Between a bus's steering rack and each front wheel's steering arm runs a short rod. Its length sets the wheels' toe, which must be adjustable with the rod in place.
- The ball centres at its two ends are 276 mm apart when the wheels point straight ahead.
- Each joint has an M12 threaded socket, 22 mm deep, whose open end is 50 mm from its ball. The inner joint's thread is left-hand, the outer one's right-hand.
- A lock nut 6 mm high sits against each socket.
- Load: 7.2 kN, push or pull.
- It hangs in road spray, and a fitter reaches it with an ordinary spanner.
- Twenty a year.

With opposite threads at its ends, turning the rod moves both joints together or apart, so toe is set without taking anything off. The rod only needs a place to grip it.

I turn it from 16 mm bright bar in C45. The middle stays at 16 mm, which leaves material for two flats, 13 mm apart and 20 mm long. A plain 12 mm rod couldn't carry them. At each end the bar is turned down and threaded M12 over a 34 mm length.

Overall it is 216 mm long. Each thread then enters its socket by 20 of the 22 mm, and 8 mm stays free between lock nut and shoulder. The sockets' floors limit the adjustment: the balls can come 4 mm closer, 2 mm at each end. They can move 16 mm apart and still leave 12 mm of thread in each socket.

The weakest place is the relief behind each thread, 9.4 mm across: 7,200 N / 69 mm² = 104 MPa, well within C45 for a steady load. But the load changes from push to pull, and a crack would start at a square inner corner there, in a rod that steers the bus. So both corners of each relief have a 1 mm radius. The stress in them then peaks at about twice the mean, 210 MPa, and C45 bears some 250 MPa in endless reversals. Buckling is no concern on so short a rod. Paint protects the body, but the threads must stay free of it to turn. They are greased at assembly and after each setting, or the spray would rust them fast.

CAD program (FreeCAD, mm):

```python
"""Tie rod. Its lower thread is left-hand, so that turning the rod sets the toe."""

import math

import FreeCAD as App
import Part
from FreeCAD import Vector

RACK_X = 130
RACK_END = 192
STRIKER_T = 3
BALL_STAND = 20
RACK_EYE = RACK_END + STRIKER_T + BALL_STAND
ARM_BALL = (125, 490)
BALL_Z = 22
TIE_L = math.dist((*ARM_BALL, BALL_Z), (RACK_X, RACK_EYE, 0))
SIDES = (-1, 1)


def chamfered(profile):
    """A turned profile's points (r, z); (r, z, c) is chamfered by c."""
    points = []
    for k, corner in enumerate(profile):
        if len(corner) < 3:
            points.append(corner)
            continue
        for other in (profile[k - 1], profile[(k + 1) % len(profile)]):
            share = corner[2] / math.dist(corner[:2], other[:2])
            points.append(tuple(a + (b - a) * share for a, b in zip(corner[:2], other[:2])))
    return points


def turned(profile):
    points = [Vector(r, 0, z) for r, z in chamfered(profile)]
    face = Part.Face(Part.makePolygon(points + points[:1]))
    return face.revolve(Vector(0, 0, 0), Vector(0, 0, 1), 360)


def threaded_end(d, pitch, shoulder, tip):
    """Profile points from a shoulder, through the relief, to the tip of a thread."""
    way, root = math.copysign(1, tip - shoulder), d / 2 - 0.75 * pitch
    relief = shoulder + way * math.ceil(1.6 * pitch)
    return [(root, shoulder), (root, relief), (d / 2, relief), (d / 2, tip, 1.2), (0, tip)]


ROD_END_L, TIE_FLATS = 50, (13, 20)  # across the spanner flats, and their length
RELIEF_R = 1  # in both corners of each thread's relief, against fatigue
TIE_HALF = TIE_L / 2 - ROD_END_L - 8
TIE_ROD = [
    *threaded_end(12, 1.75, -TIE_HALF + 6, -TIE_HALF - 28)[::-1],
    (8, -TIE_HALF + 6, 1),
    (8, TIE_HALF - 6, 1),
    *threaded_end(12, 1.75, TIE_HALF - 6, TIE_HALF + 28),
]

rod = turned(TIE_ROD)
circles = [e for e in rod.Edges if isinstance(e.Curve, Part.Circle)]
circles.sort(key=lambda e: e.Curve.Radius)
rod = rod.makeFillet(RELIEF_R, circles[:4])  # the reliefs' corners are the four smallest circles

for s in SIDES:
    y = TIE_FLATS[0] / 2 if s > 0 else -TIE_FLATS[0] / 2 - 5
    rod = rod.cut(Part.makeBox(20, 5, TIE_FLATS[1], Vector(-10, y, -TIE_FLATS[1] / 2)))

result = rod
Part.show(result)
```
